A loose button passes the thrust of a turning valve stem to thin steel foils that must not be rubbed; with one in each of a panel's two valves, 2,000 are needed a year. It slides in a bore of 8.2 mm, and with the valve open it fills the 3.43 mm between the top of the domed foils (67.8 mm radius) and the flat end of the 17-4PH stem, whose 15 mm collar then comes down 0.53 mm until it lands on the ring round the bore. At the end it presses the foils with about 2.2 kN onto a plastic seat 4.6 to 7 mm across, which should be crushed by 0.12 mm at its inner edge; grease is allowed on the stem's side, which the gas never reaches, the knob may take 3 N·m in all, and the range is -40 to +74 °C.

The stem should slip on the button, and the button should stand still on the foils. So the stem's side is a greased pivot only 5 mm across and 0.8 mm high. At a friction of 0.1 it takes 2,200 N × 0.1 × 1.67 mm = 0.37 N·m; the full 8 mm face would take 0.59 N·m. The pivot carries 2,200 / 19.6 = 112 MPa, which aluminium bronze bears well, and it runs against the hard steel stem without seizing.

The foils' side is a crown of 50 mm radius that bulges towards the dome, so it touches in the middle first and its edge stands 0.16 mm back. At the end of the stroke it presses the seat by 0.12 mm at the inner edge and 0.06 mm at the outer one.

The total height of 3.43 mm sets that crush directly, so it is held to 0.02 mm. The body is 8 mm across, with 0.1 mm all round in its bore. The button is turned from bar and tumbled.

CAD program (build123d, mm):

```python
"""Presser button."""

from math import sqrt
from build123d import *

FINE = 1
LAND_Z = 37
FOIL_T = 0.1
FOILS = 5
DOME = 0.6
RING_H = 3.5
PRESSER_D, PRESSER_R, PIVOT_D, PIVOT_H = 8, 50, 5, 0.8  # the button stands still on the foils, and the stem turns on its greased pivot
VALVE_TURN = 190  # until the collar lands on the ring and saves the seat, which the foils meet at 145
STROKE = VALVE_TURN / 360 * FINE
RING_Z = LAND_Z + FOILS * FOIL_T
GLAND_SEAT_Z = RING_Z + RING_H
PRESSER_Z = RING_Z + DOME
STEM_Z = GLAND_SEAT_Z + STROKE
PRESSER_H = STEM_Z - PRESSER_Z  # this, the ring's height and the seat's over the land are held to 0.02
UP = (Align.CENTER, Align.CENTER, Align.MIN)


def rod(d, z0, z1, mode=Mode.ADD, top=None):
    """A round feature on the axis; with top it tapers to that diameter."""
    with Locations((0, 0, z0)):
        if top is None:
            Cylinder(d / 2, z1 - z0, align=UP, mode=mode)
        else:
            Cone(d / 2, top / 2, z1 - z0, align=UP, mode=mode)


def sag(radius, d):
    """Height of a spherical cap of this diameter."""
    return radius - sqrt(radius ** 2 - d ** 2 / 4)


with BuildPart() as button:
    shoulder = PRESSER_H - PIVOT_H
    with BuildSketch(Plane.XZ):
        with BuildLine():
            crown = TangentArc((0, 0), (PRESSER_D / 2, sag(PRESSER_R, PRESSER_D)), tangent=(1, 0))
            Polyline(crown @ 1, (PRESSER_D / 2, shoulder), (0, shoulder), (0, 0))
        make_face()
    revolve(axis=Axis.Z)
    rod(PIVOT_D, shoulder, PRESSER_H)

result = button.part
```
